We need the clockwise propeller, seen from above, for a toy quadcopter. It should lift 57 gf at 5,900 rpm on 6.4 mN m, and 30 gf in hover.

It sits on an upright stem. Take the stem's top as z = 0. The stem is 4.3 mm across at z = -15.2 and tapers to 4.0 mm at the top, with two opposite flats 1.72 mm from the axis there, 11 mm long. A 1.7 × 5 screw enters its end from above; the head is 3.2 mm across and 1.4 mm high. Rotors of the other hand have three flats, and your propeller must not seat on those.

A motor cap reaches 20 mm from the axis and ends at z = -13.7. Keep the radius under 75 mm. Blades will hit furniture and fingers, and owners replace them at home. 200,000 a year.

Blades that hit things should bend and come back, so this is polypropylene, moulded in one piece with two blades. Large slow blades give the lift for least power. I use a radius of 67.5 mm, with the chord widest, about 21 mm, some 22 mm out and near 10 mm by the tip.

The blade thins from about 1.3 mm near the hub to under 0.8 mm at the tip. At full lift each blade carries 0.28 N at about 45 mm. On a root of roughly 6 × 1.4 mm that gives 6 N/mm², which polypropylene bears easily.

The hub is 6.4 mm across and reaches 15.2 mm down the stem, so a knock doesn't rock it. Its bore repeats the two flats with 0.05 mm of play over 10.6 mm. They don't surely keep a three-flat stem out, so that need is still missed. With their draft they stand 3.76 mm apart at the lower end, and that stem's top is 3.71 mm from a flat to the round side opposite. So it slips in and wedges about 8 mm short of the seat, and as full seating takes only 0.17 mm of squeeze, a hard push can bring it within the screw's reach. This propeller alone can't cure that: at the flats' lower end its own stem is 3.66 mm across them, only 0.05 mm less than the wrong one. The lead engineer must settle it before the moulds are cut. I propose flats 1.5 mm from the axis on the stems of both hands, and 1.55 mm in their propellers, measured at the stem's top. Then 3.49 mm meets a gap of 3.32 mm, and the wrong stem stops at the flats' lower end, 10.6 mm short of the seat; 0.8 mm of plastic is left round the screw's 1.4 mm hole. Both stems and both propellers must then change together, as a propeller with the new flats doesn't go onto a stem with flats at 1.72 mm. The screw's head sits in a recess over 1.1 mm of plastic.

CAD program (FreeCAD, mm):

```python
"""Propeller CW."""

import math
import FreeCAD as App
import Part
from FreeCAD import Vector

DRAFT = 0.6  # on bosses, ribs and cores
CLEAR = 2.0
WELL = 3.6
GRIP = 1.1  # plastic under a head
SLEEVE_D = 4.3
SLEEVE_FLAT = 1.72
FLAT_L = 11
CW_FLATS = 2
PROP_R = 67.5
HUB_D, HUB_BOTTOM, HUB_TOP = 6.4, -15.2, 3.1
BLADE = [(0, 1.8, 0, 0, 1.6), (7, 1.7, 12, 0.9, 1.3), (14, 1.6, 15, 1.1, 1.1), (22.5, 1.5, 14.5, 1.1, 1), (34, 1.5, 13.5, 1.1, 0.9),
         (46, 1.4, 13, 1.1, 0.85), (58, 1.3, 11, 1.1, 0.8), (70, 1.1, 9, 1.1, 0.75), (80, 1, 8, 1.1, 0.75)]  # radius, height, slope, droop at 10 mm, thickness
PLANFORM = [(0, -2.6), (22, -4.4), (PROP_R, -4), (PROP_R - 1, 5), (22.5, 17.3), (11.5, 6.8), (0, 2.2)]  # the leading edge lies at -y
BLADE_BAND = 30


def lean(length, degrees=DRAFT):
    return abs(length) * math.tan(math.radians(degrees))


def stud(d, z0, z1, draft=DRAFT):
    """A round that is d across at z0 and narrows toward z1; a negative draft widens it."""
    foot, axis = Vector(0, 0, z0), Vector(0, 0, z1 - z0)
    if draft:
        return Part.makeCone(d / 2, d / 2 - lean(z1 - z0, draft), abs(z1 - z0), foot, axis)
    return Part.makeCylinder(d / 2, abs(z1 - z0), foot, axis)


def oblong(x0, x1, y0, y1, z, grow=0):
    x0, x1, y0, y1 = x0 - grow, x1 + grow, y0 - grow, y1 + grow
    return Part.makePolygon([Vector(x0, y0, z), Vector(x1, y0, z), Vector(x1, y1, z), Vector(x0, y1, z), Vector(x0, y0, z)])


def slab(x0, x1, y0, y1, z0, z1, draft=DRAFT):
    """A block of that plan at z0, which narrows toward z1; a negative draft widens it."""
    return Part.makeLoft([oblong(x0, x1, y0, y1, z0), oblong(x0, x1, y0, y1, z1, -lean(z1 - z0, draft))], True, True)


def outline(points, radii):
    """A face with its corners at the points, each rounded to its radius; 0 leaves it sharp."""
    corners = []
    for i, (corner, radius) in enumerate(zip(points, radii)):
        if not radius:
            corners.append((corner, corner, corner))
            continue
        before = (points[i - 1] - corner).normalize()
        after = (points[(i + 1) % len(points)] - corner).normalize()
        half = before.getAngle(after) / 2
        reach = radius / math.tan(half)
        middle = (before + after).normalize() * (radius / math.sin(half) - radius)
        corners.append((corner + before * reach, corner + middle, corner + after * reach))
    edges = []
    for i, (start, middle, end) in enumerate(corners):
        if radii[i]:
            edges.append(Part.Arc(start, middle, end).toShape())
        edges.append(Part.LineSegment(end, corners[(i + 1) % len(corners)][0]).toShape())
    return Part.Face(Part.Wire(edges))


def bezier(points):
    curve = Part.BezierCurve()
    curve.setPoles(points)
    return curve.toShape()


def blade_sheet():
    """The twisted, cambered sheet from which a blade is cut."""
    sections = []
    for x, height, slope, droop, thickness in BLADE:
        fall, sag = math.tan(math.radians(slope)) * BLADE_BAND, droop * (BLADE_BAND / 10) ** 2
        camber = [(-BLADE_BAND, height + fall - sag), (0, height + sag), (BLADE_BAND, height - fall - sag)]
        top, bottom = ([Vector(x, y, z + side * thickness / 2) for y, z in camber] for side in (1, -1))
        sections.append(Part.Wire([
            bezier(top),
            Part.LineSegment(top[-1], bottom[-1]).toShape(),
            bezier(bottom[::-1]),
            Part.LineSegment(bottom[0], top[0]).toShape(),
        ]))
    return Part.makeLoft(sections, True, False, False, 8)


def sleeve_form(flats, play=0):
    """The sleeve inside the hub, with the flats that drive it."""
    form = stud(SLEEVE_D + 2 * play, HUB_BOTTOM, 0)
    flat = slab(SLEEVE_FLAT + play, 4, -3, 3, 0, 8 * play - FLAT_L)
    return form.cut([flat.rotated(Vector(0, 0, 0), Vector(0, 0, 1), i * 360 / flats) for i in range(flats)])


def propeller_forms():
    """The clockwise propeller as a solid, and the screw's recess from above."""
    plan = outline([Vector(x, y, HUB_BOTTOM) for x, y in PLANFORM], (0, 60, 2.5, 4.5, 3.5, 14, 0))
    blade = plan.extrude(Vector(0, 0, 25)).common(blade_sheet())
    profile = [(0, HUB_BOTTOM), (HUB_D / 2 - lean(HUB_BOTTOM), HUB_BOTTOM), (HUB_D / 2, 0.3), (HUB_D / 2, HUB_TOP), (0, HUB_TOP)]
    hub = outline([Vector(x, 0, z) for x, z in profile], (0, 0, 0, 0.4, 0)).revolve(Vector(0, 0, 0), Vector(0, 0, 1), 360)
    body = hub.multiFuse([blade, blade.rotated(Vector(0, 0, 0), Vector(0, 0, 1), 180)]).removeSplitter()
    recess = stud(WELL - 0.1, GRIP, HUB_TOP, draft=-1).fuse(stud(CLEAR, 0, GRIP, draft=0))
    return body, recess


flats = CW_FLATS

body, recess = propeller_forms()
result = body.cut([sleeve_form(flats, 0.05), recess])
Part.show(result)
```
